Design the steel end of a telescoping drive shaft that links a rover's gearbox to a moving axle. Both ends of the shaft use this piece, so it must serve pinned or sliding.

From the joint's centre: a cup, 8.1 mm bore and 12 outside, has its mouth 2.5 mm toward the shaft, flared to 10.5. A 2 mm pin crosses the cup at the centre and carries a loose barrel, 3.96 in diameter and 6.6 long. The joint swings 25° each way.

The plastic tube between the ends has a hexagonal bore, 8.2 across flats, starting 22 mm from the centre. At the fixed end a 2 mm pin crosses it at 41 mm, and a web narrows it at 47 mm. At the other end the shaft slides in and out by up to 12 mm.

An overload clutch limits torque to 0.6 N m. Greased joint, dusty surroundings. Twenty a year.

Torque has to pass from a swinging joint into a plastic hexagon, so I start from hexagon bar, 8 mm across flats. The driving faces are then already on the stock, and only the joint needs shaping.

A 7.9 mm ball is turned on the end and centres itself in the cup. A 4 mm cross hole seats the barrel, and a 2.1 mm slot lets the cup's pin swing. The slot's floor is a roof sloping at 46°, well past the 25° asked.

Behind the ball the neck is 3.8 mm, which clears the cup's mouth with room to spare. It carries 16 x 600 / (π x 3.8³) = 56 MPa. The wear is at the barrel's seat, so the piece is 42CrMo4, hardened and ground.

It ends 47 mm from the ball's centre, at the tube's web. The hexagon keeps its corners, 9.2 mm across, and its tip is coned to 7, to enter the tube easily. A 2 mm hole at 41 mm takes the pin; the sliding end leaves it empty.

CAD program (build123d, mm):

```python
"""Propshaft end."""

from math import cos, pi, radians, tan
from build123d import *

X = Vector(1, 0, 0)
Y = Vector(0, 1, 0)
PIN_D = 2
BALL_D, NECK_D, NECK_END, JOINT_BAR = 7.9, 3.8, 9, 8
BARREL_SEAT = 4
FORK_W, FORK_SWING = 2.1, 46  # the neck meets the cup at 45.5 degrees
JOINT_SHAFT_L, JOINT_SHAFT_PIN = 47, 41
JOINT_CORNERS, JOINT_SHAFT_TIP = 9.3, 7


def along(at, way, across=None):
    """A place whose z axis runs along way, and whose x axis along across."""
    return Location(Plane(origin=at, x_dir=across, z_dir=way))


ADD, CUT, KEEP = Mode.ADD, Mode.SUBTRACT, Mode.INTERSECT
ON_FLOOR = (Align.CENTER, Align.CENTER, Align.MIN)


def shape(corners, r=0):
    """A sketch through corners, rounded by r; a third number rounds that corner by itself."""
    turning = sum(a[0] * b[1] - a[1] * b[0] for a, b in zip(corners, [*corners[1:], corners[0]]))
    with BuildSketch() as sketch:
        Polygon(*[c[:2] for c in (corners if turning > 0 else corners[::-1])], align=None)
        for c in corners:
            if radius := (c[2] if len(c) > 2 else r):
                fillet(sketch.vertices().sort_by_distance((c[0], c[1], 0))[0], radius)
    return sketch.sketch


def prism(sketch, axis, start, end, mode=ADD):
    """Extrudes a sketch along an axis. Its coordinates are (y, z), (x, z) or (x, y)."""
    low, high = sorted((start, end))
    plane = {"x": Plane.YZ.offset(low), "y": Plane.XZ.offset(-high), "z": Plane.XY.offset(low)}[axis]
    extrude([plane * face for face in sketch.faces()], high - low, dir=plane.z_dir, mode=mode)


def peg(d, at, way, length, mode=ADD):
    with Locations(along(at, way)):
        Cylinder(d / 2, length, align=ON_FLOOR, mode=mode)


def bore(d, way, start, end, at=(0, 0, 0), mode=CUT):
    peg(d, Vector(at) + way * start, way, end - start, mode)


def cross_hole(z, d=PIN_D, way=X):
    bore(d, way, -12, 12, (0, 0, z))


def fork_roof(reach):
    """The floor of the ball's slot (x, z): a roof that lets the pin swing."""
    apex = FORK_W / 2 / cos(radians(FORK_SWING))
    return [(-reach, apex + reach * tan(radians(FORK_SWING))), (0, apex), (reach, apex + reach * tan(radians(FORK_SWING)))]


def ball_shaft(length, across, tip):
    r, neck, bar = BALL_D / 2, NECK_D / 2, across / 2
    slope = r * cos(pi / 4)
    with BuildSketch(Plane.XZ) as section:
        with BuildLine():
            ThreePointArc((0, -r), (r, 0), (slope, slope))
            Polyline((slope, slope), (neck, 2 * slope - neck), (neck, NECK_END), (bar, NECK_END + bar - neck), (bar, length - bar + tip / 2), (tip / 2, length), (0, length), (0, -r))
        make_face()
    revolve(section.sketch, Axis.Z)
    cross_hole(0, BARREL_SEAT, Y)
    prism(shape([*fork_roof(r + 1), (r + 1, -r - 1), (-r - 1, -r - 1)]), "y", -FORK_W / 2, FORK_W / 2, CUT)


def hexagon(flats):
    """With a flat toward +x."""
    with BuildSketch() as sketch:
        RegularPolygon(flats / 2, 6, major_radius=False, rotation=30)
    return sketch.sketch


with BuildPart() as end:
    ball_shaft(JOINT_SHAFT_L, JOINT_CORNERS, JOINT_SHAFT_TIP)
    prism(hexagon(JOINT_BAR), "z", -BALL_D, JOINT_SHAFT_L, KEEP)
    cross_hole(JOINT_SHAFT_PIN)

result = end.part
```
